- Covers two lift-out water tanks on top of a floor-standing appliance; visible from above.
- Datum: the hinge axis, at the rear. Distances run forward and up from it.
- Frame below: 394 wide, from 9 to 279.5 forward, its flat top 4.5 up. A ledge round it lies 6.5 down and reaches 293 forward at the front.
- The frame's tank opening is 358 wide and spans 101 to 265 forward. Tank handles rise to 3.6 up.
- Hinges: centred 80 left and right. Each has seven frame ears, 2.7 thick at a pitch of 7, with a 3 mm pin fixed in them.
- Frame stops: 5.5 to 7.5 behind the axis, tops 5.6 down.
- Opened with one finger at the front, to 95°, where it must stay by itself.
- Splashes and damp air.
- Yearly need: 50,000.

Staying open is a matter of balance. At 95° the centre of mass lies roughly 20 mm behind the hinge axis, so the lid's own weight holds it on the stops.

It is one injection moulding in ABS. The 3 mm plate is 404 mm wide and overhangs the frame by 5 mm a side. Ribs 4 mm deep rest on the frame beside and behind the tank opening, so a push on the middle of the lid goes into the frame and not the pins.

Six lugs per hinge, 3.1 mm thick, fit between the seven ears with about 0.6 mm a side. Their 3.2 mm holes turn on the fixed pins. The plate is 1.5 mm thicker along the hinges, where lifting loads enter.

A hollow tab, 30 mm wide, hangs over the front edge for the finger. Its back leans 4°, so the mould closes there without a slide. It reaches 305 mm forward of the hinge axis, about 12 mm past the frame's ledge, so that a fingertip can push it up from below. A tab that stopped level with the ledge's front would let no finger under it, because its lower edge lies only 0.3 mm above the ledge.

The model, in build123d:

```python
"""Station lid, closed, in the station's frame: x = 0 is its middle, y runs to the rear and z up from the floor. The hinge axis, the brief's datum, lies at y = 281, z = 374.5."""

from math import acos, atan2, cos, degrees, dist, radians, sin
from build123d import *

DRAFT, SHUT_OFF = 0.6, 4  # lean of walls, and of edges along which the mould's halves shut on each other
PLAY = 0.2
SKIN = 3
NECK_Z = 379
NECK_REAR = 272
COVER, COVER_R, COVER_TOP = (202, -4, 286), 96, 386  # the lid: half width, front, rear
TAB = (30, -24, 368.3)  # width, front, lower edge; it stands out past the frame's ledge, so that a fingertip gets under it
HINGE = (281, 374.5)
HINGE_X, KNUCKLES, KNUCKLE_PITCH, HINGE_PIN, HINGE_PIN_L = 80, 6, 7, 3, 45
TUB = (179, 16, 180)
ADD = Mode.ADD
CUT = Mode.SUBTRACT


def polar(r, angle, about=(0, 0)):
    return about[0] + r * cos(radians(angle)), about[1] + r * sin(radians(angle))


def poly(*corners, r=0):
    face = Face(Wire.make_polygon(corners))
    face = -face if face.normal_at().Z < 0 else face
    return face.fillet_2d(r, face.vertices()) if r else face


def rounded(*corners):
    """A polygon of (x, y) corners; a third number rounds that corner."""
    face = poly(*(corner[:2] for corner in corners))
    for x, y, size in (corner for corner in corners if len(corner) == 3):
        face = face.fillet_2d(size, [face.vertices().sort_by_distance((x, y, 0))[0]])
    return face


def rect(x0, x1, y0, y1, r=0):
    (x0, x1), (y0, y1) = sorted((x0, x1)), sorted((y0, y1))
    return poly((x0, y0), (x1, y0), (x1, y1), (x0, y1), r=r)


def tile(w, h, at=(0, 0), r=0, turn=0):
    return rect(-w / 2, w / 2, -h / 2, h / 2, r).moved(Location(at, turn))


def disc(d, at=(0, 0)):
    return Face(Wire.make_circle(d / 2, Plane((*at, 0))))


def hull(*circles):
    """The outline of a belt laid anticlockwise round circles (centre, radius)."""
    pairs = list(zip(circles, circles[1:] + circles[:1]))
    normal = [degrees(atan2(q[1] - p[1], q[0] - p[0]) - acos((a - b) / dist(p, q))) for (p, a), (q, b) in pairs]
    edges = []
    for k, ((p, a), (q, b)) in enumerate(pairs):
        start, sweep = normal[k - 1], (normal[k] - normal[k - 1]) % 360
        edges.append(Edge.make_three_point_arc(*(polar(a, start + sweep * t, p) for t in (0, 0.5, 1))))
        edges.append(Edge.make_line(polar(a, normal[k], p), polar(b, normal[k], q)))
    return Face(Wire(edges))


def height(z, on):
    """Heights over Plane.XZ are given as y."""
    return -z if on == Plane.XZ else z


def prisms(sketches, z0, z1, lean=DRAFT, on=Plane.XY):
    """Sketches drawn at height z0 over a plane and carried to z1; they narrow by the lean on the way (widen, if it is negative)."""
    solids, z0, z1 = [], height(z0, on), height(z1, on)
    for face in (f for s in (sketches if isinstance(sketches, list) else [sketches]) for f in s.faces()):
        solid = Solid.extrude(face.moved(Pos(0, 0, z0)), (0, 0, z1 - z0))
        if lean:
            walls = [f for f in solid.faces() if abs(f.normal_at().Z) < 0.5]
            solid = solid.draft(walls, Plane((0, 0, z0), z_dir=(0, 0, z1 - z0)), lean)
        solids.append(solid.moved(on.location))
    return solids


def pad(sketches, z0, z1, lean=DRAFT, on=Plane.XY, mode=ADD):
    add(prisms(sketches, z0, z1, lean, on), mode=mode)


def pocket(sketches, z0, z1, lean=DRAFT, on=Plane.XY):
    pad(sketches, z0, z1, lean, on, CUT)


def finger(profile, x, w, root, tip, lean=DRAFT):
    """A profile of (y, z) corners, w wide about x at its root and drafted toward its tip."""
    return prisms(profile, x - w, x + w, 0, Plane.YZ)[0] & prisms(tile(w, 900, (x, 0)), root, tip, lean)[0]


EAR_R = 4.2


def hinge_pins(d):
    return [pin for side in (1, -1) for pin in prisms(disc(d, HINGE), side * (HINGE_X - HINGE_PIN_L / 2 - 3), side * 250, 0, Plane.YZ)]


def knuckles(count):
    """Where the knuckles of both hinges stand."""
    return [side * HINGE_X + KNUCKLE_PITCH * (k - (count - 1) / 2) for side in (1, -1) for k in range(count)]


def cover_plan(inset=0):
    half, front, rear = COVER
    return rect(inset - half, half - inset, front + inset, rear - inset, COVER_R - inset)


TAB_BACK = COVER[1] - 0.3

under, (width, front, low), (y, z) = COVER_TOP - SKIN, TAB, HINGE
with BuildPart() as part:
    pad(cover_plan(), NECK_Z + 0.3, COVER_TOP)
    fillet(part.faces().sort_by(Axis.Z)[-1].edges(), 3)
    pad(rounded((-width / 2, front, 1.5), (width / 2, front, 1.5), (width / 2, COVER[1] - 0.1), (-width / 2, COVER[1] - 0.1)), low, NECK_Z + 2.3)
    pad(tile(width - 1, 4, (0, COVER[1])), NECK_Z + 0.3, NECK_Z + 2.3, 0)
    pocket(rect(-width, width, TAB_BACK, COVER[1] + 4), NECK_Z + 0.3, low, -SHUT_OFF)  # the tab's back leans
    pocket(cover_plan(SKIN), NECK_Z + 0.3, under)
    pocket(rect(2 - width / 2, width / 2 - 2, front + 2, COVER[1] + 3), low, NECK_Z + 0.3)
    # ribs that lie on the frame, a thicker wall at the hinges, and their lugs
    add(finger(poly((NECK_REAR - 60, under), (NECK_REAR - 8, under - 1.5), (COVER[2], under - 1.5), (COVER[2], under)), 0, 280, under, under - 2) & prisms(cover_plan(1), under, under - 2, 0)[0])
    pad([rect(-160, 160, y, y + 1.5) for y in (TUB[2] + 20, NECK_REAR - 40)] + [rect(side * 186, side * 187.5, 60, 200.5) for side in (1, -1)], under, NECK_Z)
    lug = hull((HINGE, EAR_R), ((y - 3.2, under + 2), 7.6)) + poly((y - 40, under), (y - 12, NECK_Z + 0.5), (y, NECK_Z + 0.5), (y, under))
    add([finger(lug, x, 3.1, under, z - 6) for x in knuckles(KNUCKLES)])
    add(hinge_pins(HINGE_PIN + PLAY), mode=CUT)

result = part.part
```
